Please draw the sheet for the inner part of a servo motor's stator core, the part that carries the coils. 120 sheets make a stack 60 mm long, so we need 2.4 million a year.

All sizes are from the motor's axis:
- The rotor has ten poles, 72 across its magnets and 72.6 with their wrap, and turns at up to 3,000 rpm.
- Twelve ready-wound bobbins, 30° apart, must go on from outside. Each has a hole 11.1 wide at its narrow end and reaches from radius 38.25 to 54.55.
- A separate outer ring is pressed on afterwards. It has twelve flats at radius 54.6, each with a notch 10.96 wide that goes down to radius 56.1.

Peak torque is 28.65 N m on the whole stack. The rotor should feel as little cogging as possible, and the bore must stay round while the coils go on.

Five pole pairs at 3,000 rpm alternate the flux at 250 Hz, so the core has to be thin sheet. I use 0.5 mm M400-50A, stamped in a progressive die.

The sheet is a star of twelve teeth round a 74 mm bore, which leaves a 1 mm gap to the magnets. The teeth are 11 mm wide with parallel sides, so a finished bobbin slides straight on. It stops on a small step at radius 38.2, where the tooth widens to 12.

Bridges join neighbouring teeth at the bore. They keep it round and close the slots, which reduces cogging. They also let flux leak from tooth to tooth, so they narrow to 0.5 mm, where the steel soon saturates.

The tips run on 1.5 mm past the flats into the ring's notches, 0.04 mm tight. They pass on the torque there, and their 0.5 mm corner radii help the bobbins on.

CAD program (FreeCAD, mm):

```python
"""Stator lamination."""

import math
import FreeCAD as App
import Part
from FreeCAD import Vector

SLOTS = 12
SHEET = 0.5
STATOR_BORE = 74
TOOTH, SHOE, SLOT_INNER, SLOT_OUTER, SHEET_R = 11, 12, 38.2, 54.6, 0.25
BRIDGE, BRIDGE_WIDE = 0.5, 1.4
TIP_DEEP = 1.5
TIP_R = 0.5


def polar(r, degrees):
    return r * math.cos(math.radians(degrees)), r * math.sin(math.radians(degrees))


def turned(x, y, degrees):
    c, s = polar(1, degrees)
    return x * c - y * s, x * s + y * c


def star_line():
    """The teeth and their bridges, as (x, y, corner radius)."""
    half = [(SLOT_OUTER + TIP_DEEP, TOOTH / 2, TIP_R), (SLOT_INNER, TOOTH / 2, SHEET_R), (SLOT_INNER, SHOE / 2, SHEET_R), (*turned(STATOR_BORE / 2 + BRIDGE, -BRIDGE_WIDE / 2, 180 / SLOTS), SHEET_R)]
    tooth = [(x, -y, r) for x, y, r in half[::-1]] + half
    return [(*turned(x, y, 360 / SLOTS * k), r) for k in range(SLOTS) for x, y, r in tooth]


def rounded(corners):
    points = [Vector(x, y, 0) for x, y, r in corners]
    arcs = []
    for i, (x, y, radius) in enumerate(corners):
        spot = points[i]
        back = (points[i - 1] - spot).normalize()
        ahead = (points[(i + 1) % len(points)] - spot).normalize()
        half_angle = back.getAngle(ahead) / 2
        reach = radius / math.tan(half_angle)
        middle = (back + ahead).normalize() * (radius / math.sin(half_angle) - radius)
        arcs.append((spot + back * reach, spot + middle, spot + ahead * reach))
    edges = []
    for i, (start, middle, end) in enumerate(arcs):
        edges.append(Part.LineSegment(arcs[i - 1][2], start).toShape())
        edges.append(Part.Arc(start, middle, end).toShape())
    return Part.Face(Part.Wire(edges))


sheet = rounded(star_line()).extrude(Vector(0, 0, SHEET))
result = sheet.cut(Part.makeCylinder(STATOR_BORE / 2, SHEET))
Part.show(result)
```
